Users of a research rover wind spare sensor cable on a post that sticks out level from the side of a metal bar. Datum: the bar's face at the post's axis, with length measured away from it.

- Fixing: one M4 screw through the bar's 2 mm wall, entering the post by 8 mm.
- Cable: 3 mm thick, may be bent to a radius of 5 mm; six turns side by side.
- Turns must not slip off the free end when the rover shakes, and no edge may cut the cable.
- Room: a radius of 24 mm round the axis, and 55 mm of length before the next device.
- A tug on the cable gives 20 N across the post, up to 24 mm from the bar.
- It is handled often and stays in view.
- 20 a year.

The part is round about one axis and wanted only 20 times a year, so it is turned from 6061 bar and polished.

The stem is 12 mm across, which bends the cable to a 6 mm radius. Six turns need 18 mm; the stem runs straight for nearly 24 mm before it flares. The flare rises over 7 mm to a head 37 mm in diameter with a 4 mm rim. A 4 mm radius at its root and a 2 mm radius at its edge keep the cable off sharp corners, and the wide head holds the turns on. At 37 mm long the post leaves 18 mm to the next device.

A tug of 20 N at 24 mm makes 0.48 N m. The foot bears on the bar at a radius of 5.5 mm, so the M4 screw sees about 480/5.5 = 87 N more, which is light. Its thread is 10 mm deep, 2 mm more than the screw enters.

CAD program (build123d, mm):

```python
"""Cable post."""

from build123d import *

CORE = {2.2: 1.7, 2.9: 2.3, 3: 2.5, 4: 3.3, 5: 4.2}
PITCH = {3: 0.5, 4: 0.7, 5: 0.8}
POST_THREAD = 10
POST_D = 12
POST_L = 37
POST_HEAD_D = 37
POST_RIM = 4
POST_DOME = 7
UP = (Align.CENTER, Align.CENTER, Align.MIN)
Z = Vector(0, 0, 1)


def on(point, way, across=None):
    """The place at point whose Z looks along way."""
    return Location(Plane(point, x_dir=across, z_dir=way))


def pins(points, way, d, length, mode=Mode.ADD):
    with Locations(*[on(p, way) for p in points]):
        Cylinder(d / 2, length, align=UP, mode=mode)


def holes(points, way, d, depth):
    pins(points, way, d, depth, Mode.SUBTRACT)


def drilled(points, way, d, depth):
    """Blind holes that end in the drill's point."""
    holes(points, way, d, depth)
    with Locations(*[on(Vector(p) + way * depth, way) for p in points]):
        Cone(d / 2, 0, 0.3 * d, align=UP, mode=Mode.SUBTRACT)


def tapped(points, way, m, depth):
    drilled(points, way, CORE[m], depth + 4 * PITCH[m])
    holes(points, way, m, depth)


def turned(profile, rounds=()):
    """A half section (radius, Z) for a revolve about Z; rounds: (corner, radius)."""
    with BuildSketch(Plane.XZ) as section:
        Polygon(*profile, align=None)
        for corner, radius in rounds:
            fillet(section.vertices().sort_by_distance((*corner, 0))[0], radius)
    return section.sketch


stem, head, back = POST_D / 2, POST_HEAD_D / 2, POST_L - POST_RIM
with BuildPart() as post:
    revolve(turned(((0, 0), (stem - 0.5, 0), (stem, 0.5), (stem, back - POST_DOME), (head, back), (head, POST_L - 0.5), (head - 0.5, POST_L), (0, POST_L)),
                   [((stem, back - POST_DOME), 4), ((head, back), 2)]), Axis.Z)
    tapped([(0, 0, 0)], Z, 4, POST_THREAD)

result = post.part
```
